Two of these holders, 57 mm apart, join a metal upright to a child's plastic leg cuff so that it can be pulled out by hand; 80 are needed a year, and the knee's 17 N m puts 300 N sideways on each. Heights run from the cuff's outer face, positions along the upright from the holder's middle: the 3 mm cuff has an 11.2 mm hole at +11 mm and takes an M4 countersunk screw at -8 mm, and the 19 x 5 mm upright lies at height 3.5 mm. At +11 mm sits a catch with a 6.6 x 1 mm collar at height 8.7 mm, 2.8 mm of lift, a 3.6 mm stem, a spring 5.2 mm across and 6.2 mm long on the collar, and a knob at height 17 mm; a 15 x 11 x 1 mm cap, with barbs 10.1 mm across about 5 mm below it, hides the screw.

A tunnel, a stepped pocket and an undercut for the cap meet in one small body. Milling would need several setups, and 80 a year do not pay for a mould with side cores. Powder-printed PA12 makes it in one piece, and it is tough enough for a part that gets knocked.

The body is 25 x 38 x 17 mm. The tunnel is 19.6 x 5.6 mm, 0.6 mm over the upright each way, with flared mouths. It leaves a 3.5 mm floor and 2.7 mm side walls.

An 11 mm peg, 2.5 mm long, enters the cuff's hole, so the screw is not the only thing that resists the 300 N. The catch goes in from below through a 7 mm pocket. That narrows to 5.6 mm for the spring and to 4 mm for the stem, leaving a 1.1 mm roof for the spring to push on.

A 9.4 mm well lets the screw and its key down to the floor. It widens below a ledge for the cap's barbs. A groove lets a fingernail under the cap. A nail takes some 10 mm, so the groove is 12 mm wide, where one of 3.5 mm would keep the nail out. It is 2.5 mm deep, which leaves 1.5 mm below the cap's underside; a depth of 1.5 mm would leave only 0.5 mm. It runs 1.5 mm in under the cap's edge, nothing stands in it, and it ends 3.2 mm short of the spring's pocket.

The part in CadQuery (millimetres):

```python
"""Release block."""

import cadquery as cq

CLEAR = {2.5: 2.9, 3: 3.4, 4: 4.5, 5: 5.5}
SINK_D = 9.1
LEAD_IN = 0.4
BAR_W = 19
BAR_T = 5
BLOCK_L, BLOCK_W, BLOCK_H, BLOCK_R = 38, 25, 17, 2.5
CATCH_Y, BLOCK_SCREW_Y = 11, -8
GROOVE_Y, GROOVE_W, GROOVE_L, GROOVE_DEPTH = 1.5, 12, 7, 2.5
BLOCK_FLOOR, TUNNEL_PLAY, PEG_D, PEG_H, POCKET_D = 3.5, 0.6, 11, 2.5, 7
CATCH_COLLAR_T = 1
STEM_D = 3.6
CATCH_LIFT = 2.8
CATCH_Z = BLOCK_FLOOR + BAR_T + 0.2
SPRING_D = 5.2
SPRING_FITTED = 6.2
CAP_W, CAP_L, CAP_T = 11, 15, 1
CAP_HOLE_D = 9.4
BARB = 0.35
BARB_AT = 4.8


def turned(*profile):
    """A body of revolution about Z from (diameter, z)."""
    return (
        cq.Workplane("XZ")
        .polyline([(d / 2, z) for d, z in profile])
        .close()
        .revolve(360, (0, 0, 0), (0, 1, 0))
    )


ceiling, collar_top = BLOCK_FLOOR + BAR_T + TUNNEL_PLAY, CATCH_Z + CATCH_COLLAR_T
undercut, ledge = CAP_HOLE_D + 2 * BARB + 0.6, BLOCK_H - CAP_T - BARB_AT + 0.1

front_profile = (
    cq.Workplane("XY")
    .box(BLOCK_W, 2 * BLOCK_L, BLOCK_H, centered=(True, True, False))
    .edges("|Y and >Z")
    .fillet(2 * BLOCK_R)
)
side_profile = (
    cq.Workplane("YZ")
    .polyline([
        (-BLOCK_L / 2, 0),
        (BLOCK_L / 2, 0),
        (BLOCK_L / 2, ceiling + 2),
        (BLOCK_L / 2 - BLOCK_R, BLOCK_H),
        (BLOCK_R - BLOCK_L / 2, BLOCK_H),
        (-BLOCK_L / 2, ceiling + 2),
    ])
    .close()
    .extrude(BLOCK_W, both=True)
    .edges("|X and >Z")
    .fillet(BLOCK_R)
)
block = (
    cq.Workplane("XY")
    .box(BLOCK_W, BLOCK_L, BLOCK_H, centered=(True, True, False))
    .edges("|Z")
    .fillet(BLOCK_R)
    .intersect(front_profile)
    .intersect(side_profile)
)

# the tunnel, with flared mouths
half, mouth = BLOCK_L / 2, 2 * LEAD_IN
tunnel = (
    cq.Workplane("YZ")
    .polyline([
        (-half, BLOCK_FLOOR - mouth),
        (mouth - half, BLOCK_FLOOR),
        (half - mouth, BLOCK_FLOOR),
        (half, BLOCK_FLOOR - mouth),
        (half, ceiling + mouth),
        (half - mouth, ceiling),
        (mouth - half, ceiling),
        (-half, ceiling + mouth),
    ])
    .close()
    .extrude((BAR_W + TUNNEL_PLAY) / 2, both=True)
)
block = block.cut(tunnel)

# the peg that locates it in the shell, and the pocket of the catch
peg = turned(
    (0, 0),
    (PEG_D, 0),
    (PEG_D, LEAD_IN - PEG_H),
    (PEG_D - 2 * LEAD_IN, -PEG_H),
    (0, -PEG_H),
)
pocket = turned(
    (0, -PEG_H),
    (POCKET_D, -PEG_H),
    (POCKET_D, collar_top + CATCH_LIFT),
    (SPRING_D + 0.4, collar_top + CATCH_LIFT),
    (SPRING_D + 0.4, collar_top + SPRING_FITTED),
    (STEM_D + 0.4, collar_top + SPRING_FITTED),
    (STEM_D + 0.4, BLOCK_H),
    (0, BLOCK_H),
)
block = block.union(peg.translate((0, CATCH_Y, 0))).cut(pocket.translate((0, CATCH_Y, 0)))

screw_hole = turned(
    (0, 0),
    (CLEAR[4], 0),
    (CLEAR[4], BLOCK_FLOOR - (SINK_D - CLEAR[4]) / 2),
    (SINK_D, BLOCK_FLOOR),
    (CAP_HOLE_D, BLOCK_FLOOR),
    (CAP_HOLE_D, ceiling),
    (undercut, ceiling),
    (undercut, ledge - BARB - 0.3),
    (CAP_HOLE_D, ledge),
    (CAP_HOLE_D, BLOCK_H),
    (0, BLOCK_H),
)
block = block.cut(screw_hole.translate((0, BLOCK_SCREW_Y, 0)))

cap_recess = (
    cq.Workplane("XY", origin=(0, BLOCK_SCREW_Y, BLOCK_H))
    .slot2D(CAP_L + 0.6, CAP_W + 0.6, 90)
    .extrude(-CAP_T)
)
block = block.cut(cap_recess)

# the groove that lets a nail under the cap; it ends short of the spring's pocket
groove = (
    cq.Workplane("XY", origin=(0, GROOVE_Y, BLOCK_H))
    .rect(GROOVE_W, GROOVE_L)
    .extrude(-GROOVE_DEPTH)
    .edges("|Z")
    .fillet(1)
)
block = block.cut(groove)

result = block
```
